- A sweeping roller, 250 mm across and 710 mm long, throws dirt forward at 7 m/s. This part turns that dirt up and back over the roller, into a hopper behind.
- Datum: the roller's axis in its working position, 125 mm above the road.
- It hangs from a flat steel roof 183 mm above the axis, between side walls 373 mm either side of the middle. Roof and walls are one bent sheet, with a 2 mm radius inside the corners.
- The roller lifts 48 mm and moves back about 25 mm as it does so. It must not touch.
- A thin rubber flap closes the gap to the road. Its four M4 screws lie 110 and 330 mm either side of the middle, 135 mm ahead of the axis and 71 mm below it. The flap trails toward the roller, 40° off upright.
- Grit, stones and water, all day. 20 a year.

Dirt has to change direction without meeting a corner where it could pack. A single 2 mm S235 sheet does this: an upright wall, a quarter-turn rolled to 128 mm inside, and a 30 mm tab that is welded flat under the roof.

The wall stands 18 mm ahead of the bristles, and the passage opens to 56 mm above the roller, so the stream is not pinched as it turns. With the roller lifted, about 8 mm remains under the tab.

The lower edge is bent 40° toward the roller into a 22 mm lip. That gives the flap its trailing angle without a separate bracket, and the four 4.5 mm holes are already in the flat blank.

The sheet is 744 mm wide, and 740 mm over the last 60 mm at the tab's end. At 746 mm, the whole space between the side walls, it would have no play to go in, and the radius in the roof's corners would hold the tab 2 mm off the roof; at 744 mm it would still hold it 0.3 mm off. The two widths leave 1 mm at each wall, and 3 mm beside the tab, which clears the corners. The lip is bent before the wall is rolled. At 20 a year, laser and rolls need no special tool.

The model, in CadQuery:

```python
"""Baffle."""

import math
import cadquery as cq

DECK_Z = 350
TUBE = 40
FRAME_Z = DECK_Z - TUBE
BOX_X = 375
BOX_Z = 48
BOX_T = 2
BAFFLE_Y, BAFFLE_R = 545, 130
BAFFLE_PLAY, BAFFLE_NECK = 1, (2, 30)  # room at each side wall; to clear the roof's corners, each side is cut back so much over the tab and so far into the bend
STRIP = (16, 3)
FLAP_SCREWS = (-330, -110, 110, 330)
FLAP_LEAN = 40
FLAP_LIP = 22
CLEAR = {2: 2.4, 2.5: 2.9, 3: 3.4, 4: 4.5, 5: 5.5, 6: 6.6, 8: 9, 10: 11, 16: 17}


def sin(a):
    return math.sin(math.radians(a))


def cos(a):
    return math.cos(math.radians(a))


def bend(a, r):
    """A point (y, z) of the large bend, at an angle from the tab."""
    return start - r * sin(a), BOX_T - BAFFLE_R + r * cos(a)


def fold(a, r):
    """A point (y, z) of the flap's bend, at an angle from the wall."""
    return BAFFLE_Y + 2 * BOX_T - r * cos(a), foot - r * sin(a)


def baffle_sheet():
    """The bristles throw forward; this wall turns the dirt up and over the roller into the hopper. The tab's underside is z = 0 and y runs to the rear; the roller's axis lies at y = 690, z = -181."""
    inner = BAFFLE_R - BOX_T
    tab = (
        cq.Workplane("YZ")
        .moveTo(start, 0)
        .lineTo(start + 30, 0)
        .lineTo(start + 30, BOX_T)
        .lineTo(start, BOX_T)
        .threePointArc(bend(turn / 2, BAFFLE_R), bend(turn, BAFFLE_R))
        .lineTo(*bend(turn, inner))
        .threePointArc(bend(turn / 2, inner), (start, 0))
        .close()
        .extrude(narrow, both=True)
    )  # the bend starts narrow and goes on at full width
    middle = (turn + 90) / 2
    wall = (
        cq.Workplane("YZ")
        .moveTo(*bend(turn, BAFFLE_R))
        .threePointArc(bend(middle, BAFFLE_R), bend(90, BAFFLE_R))
        .lineTo(BAFFLE_Y, foot)
        .threePointArc(fold(FLAP_LEAN / 2, 2 * BOX_T), fold(FLAP_LEAN, 2 * BOX_T))
        .line(FLAP_LIP * sin(FLAP_LEAN), -FLAP_LIP * cos(FLAP_LEAN))
        .line(BOX_T * cos(FLAP_LEAN), BOX_T * sin(FLAP_LEAN))
        .lineTo(*fold(FLAP_LEAN, BOX_T))
        .threePointArc(fold(FLAP_LEAN / 2, BOX_T), fold(0, BOX_T))
        .lineTo(*bend(90, inner))
        .threePointArc(bend(middle, inner), bend(turn, inner))
        .close()
        .extrude(half, both=True)
    )
    flap = cq.Plane(
        origin=(0, *fold(FLAP_LEAN, 2 * BOX_T)),
        xDir=(1, 0, 0),
        normal=(0, -cos(FLAP_LEAN), -sin(FLAP_LEAN)),
    )
    screws = (
        cq.Workplane(flap)
        .pushPoints([(x, STRIP[0] / 2 - FLAP_LIP) for x in FLAP_SCREWS])
        .circle(CLEAR[4] / 2)
        .extrude(2 * BOX_T, both=True)
    )
    return tab.union(wall).cut(screws)


half, start, (step, run) = BOX_X - BOX_T - BAFFLE_PLAY, BAFFLE_Y + BAFFLE_R, BAFFLE_NECK
narrow, turn = half - step, math.degrees(run / (BAFFLE_R - BOX_T / 2))
drop = FRAME_Z - BOX_T - BAFFLE_R - BOX_Z - FLAP_LIP * cos(FLAP_LEAN) - 2 * BOX_T * sin(FLAP_LEAN)
foot = BOX_T - BAFFLE_R - drop

result = baffle_sheet()
```
